- Drives a round rubber belt, 1.6 mm thick, from the left end of a toy gearbox's output shaft. The belt must run at a pitch diameter of 8 mm.
- Datum: the gearbox's centre line, measured outward along the shaft. Gearbox side at 9.4 mm; shaft end at 18.5 mm; belt plane at 22.0 mm.
- From 10.5 mm outward the shaft is 5.4 mm across with two flats 3.7 mm apart, tapering by 0.6 degrees.
- A 2 mm wire crank comes out of the shaft's centre. It bends square with a 3 mm centre-line radius, and its arm's centre is at 26.6 mm. It turns with the shaft.
- The belt must not climb off toward the crank.
- Torque about 4 mN m, when the belt slips. 50,000 a year.

Since the belt runs 3.5 mm beyond the shaft's end, the pulley is a socket with the groove in front of it. That helps: the 6.4 mm groove root surrounds only the crank's 2.4 mm hole and keeps a 2 mm wall. Over the 5.4 mm socket it would have 0.5 mm.

The socket takes 5 mm of the flatted shaft, 0.05 mm tight, inside an 8 mm hub. The inner flange is 10.4 mm across. On the outside an 18 mm disc guards the belt from the crank. Its face ends 0.3 mm short of the crank's arm, and a recess 12 mm wide and 1.2 mm deep makes room for the bend, which would otherwise foul the hole's edge.

I mould it in acetal, which is stiff enough to keep its grip on the flats. The core forms socket and hole, and two slides form the groove.

The model, in OpenSCAD:

```openscad
// Drive pulley. A small belt groove behind a dished guard disc; z = 0 is the belt's plane.

$fn = 96;
eps = 0.05;

DRAFT = 0.6;  // degrees, on moulded walls
SLOPE = tan(DRAFT);
LEAD = 0.3;  // lead-in of bores and shaft ends
ROD_D = 2.0;
GRIP = 0.05;
PLAY = 0.2;  // running fits
RUN_BORE = ROD_D + PLAY;
SHAFT_D = 5.4;
SHAFT_FLATS = 3.7;
SHAFT_END = 18.5;
FLATS_FROM = 10.5;
BELT_Y = -22.0;
BELT_D = 1.6;
GROOVE_W = 1.8;
FLANGE_T = 0.9;
DRIVE_PITCH_D = 8.0;
DRIVE_DISC_D = 18.0;
DRIVE_DISC_T = 2.4;
DRIVE_RECESS_D = 12.0;
DRIVE_RECESS = 1.2;
DRIVE_FLANGE_D = 10.4;
DRIVE_HUB_D = 8.0;
DRIVE_SOCKET = 5.0;

// Points of an arc about c, from angle a0 to a1.
function arc(c, r, a0, a1, steps = 24) =
    [for (i = [0:steps]) let (a = a0 + (a1 - a0) * i / steps) c + r * [cos(a), sin(a)]];

// A bore from z0 to z1 with a lead-in at its upper end.
module bore_section(d, z0, z1) {
    r = d / 2;
    polygon([[0, z0 - eps], [r, z0 - eps], [r, z1 - LEAD], [r + LEAD + eps, z1 + eps], [0, z1 + eps]]);
}

// A round-bottomed belt groove about the height z.
module groove_section(root_d, width, z, outer_d) {
    hull()
        for (x = [root_d / 2 + width / 2, outer_d / 2 + width])
            translate([x, z]) circle(d = width);
}

// A round peg with two flats, square to X, all narrowing by slope on each side.
module flatted(d, flats, h, slope) {
    intersection() {
        cylinder(h = h, r1 = d / 2, r2 = d / 2 - h * slope);
        rotate([90, 0, 0])
            linear_extrude(d + 1, center = true)
                polygon([[-flats / 2, 0], [flats / 2, 0],
                         [flats / 2 - h * slope, h], [-flats / 2 + h * slope, h]]);
    }
}

// The flatted end of the output shaft from z0 outward, flared at z0 by a lead-in;
// TT standard: 5.4 with flats 3.7 apart.
module shaft_end(z0, extra = 0) {
    less = 2 * (z0 - FLATS_FROM) * SLOPE - extra;
    flare = 2 * (LEAD + eps);
    translate([0, 0, z0])
        flatted(SHAFT_D - less, SHAFT_FLATS - less, SHAFT_END - z0, SLOPE);
    translate([0, 0, z0 - eps])
        flatted(SHAFT_D - less + flare, SHAFT_FLATS - less + flare, LEAD + 2 * eps, 1);
}

DRIVE_SHAFT_END = SHAFT_END + BELT_Y;

face = GROOVE_W / 2 + DRIVE_DISC_T;
back = DRIVE_SHAFT_END - DRIVE_SOCKET;
flange = -GROOVE_W / 2 - FLANGE_T;
lean = atan(LEAD / DRIVE_RECESS);  // of the recess wall

module pulley_section() {
    difference() {
        polygon(concat(
            [[0, back], [DRIVE_HUB_D / 2, back],
             [DRIVE_HUB_D / 2 + (flange - back) * SLOPE, flange], [DRIVE_FLANGE_D / 2, flange],
             [DRIVE_FLANGE_D / 2, GROOVE_W / 2], [DRIVE_DISC_D / 2, GROOVE_W / 2]],
            arc([DRIVE_DISC_D / 2 - LEAD, face - LEAD], LEAD, 0, 90),
            arc([DRIVE_RECESS_D / 2 + LEAD * tan((90 - lean) / 2), face - LEAD], LEAD, 90, 180 - lean),
            [[DRIVE_RECESS_D / 2 - LEAD, face - DRIVE_RECESS], [0, face - DRIVE_RECESS]]
        ));
        groove_section(DRIVE_PITCH_D - BELT_D, GROOVE_W, 0, DRIVE_FLANGE_D);
    }
}

difference() {
    rotate_extrude() pulley_section();
    translate([0, 0, BELT_Y]) shaft_end(SHAFT_END - DRIVE_SOCKET, -GRIP);
    rotate_extrude() bore_section(RUN_BORE + PLAY, DRIVE_SHAFT_END, face - DRIVE_RECESS);
}
```
